- Pull-out middle support for long loads on a cart.
- Datum: the closed rear end of its housing, a 25 x 2 mm square tube, 545 mm long.
- It must lock shut and at every 50 mm out to 450 mm. The housing has 10 mm catch holes in its left wall for this, at mid-height, from 60 to 510 mm.
- The catch is a bought snap button with an 8 mm head on a V spring, made for a 16 mm bore.
- Fully out, it must rest on a support at 994 to 1,000 mm.
- Shut, it must leave the space from 562 mm on free, and still offer something to grip.
- Load: 590 N midway between housing and support.
- 10,000 a year.

The button's spring asks for a 16 mm bore and the housing has 21 mm, so 20 x 2 mm square tube fits both, with 1 mm of play.

Length is squeezed from two sides. At 555 mm the tube reaches 1,005 mm when fully out, 5 mm past the support. Shut, it stands 10 mm out of the housing, enough to pull on, and leaves 7 mm before the space that must stay free, which is room for an end plug.

Fully out, it spans about 452 mm from the housing's mouth to the support: 590 × 452 / 4 = 67 N·m, or 92 MPa. S355 leaves a wide margin. There is still 95 mm of it inside the housing.

One 8.5 mm hole in the left wall, 60 mm from the rear end, guides the button's 8 mm head and lines up with the first catch. The tube is sawn, drilled and powder coated.

The model, in CadQuery:

```python
"""Centre extension."""

import cadquery as cq

INNER_SIZE, INNER_WALL, INNER_R = 20, 2, 3
EXTENSION_L = 555
BUTTON_X = 60
BUTTON_HOLE = 8.5


def rounded_bar(size, r):
    """Square bar along +x with rounded long edges."""
    return cq.Workplane("YZ").rect(size, size).extrude(EXTENSION_L).edges("|X").fillet(r)


# Square tube along +x
tube = rounded_bar(INNER_SIZE, INNER_R).cut(
    rounded_bar(INNER_SIZE - 2 * INNER_WALL, INNER_R - INNER_WALL)
)

# Button hole in the left side (+y) only
button_hole = (
    cq.Workplane("XZ")
    .center(BUTTON_X, 0)
    .circle(BUTTON_HOLE / 2)
    .extrude(-INNER_SIZE)
)

result = tube.cut(button_hole)
```
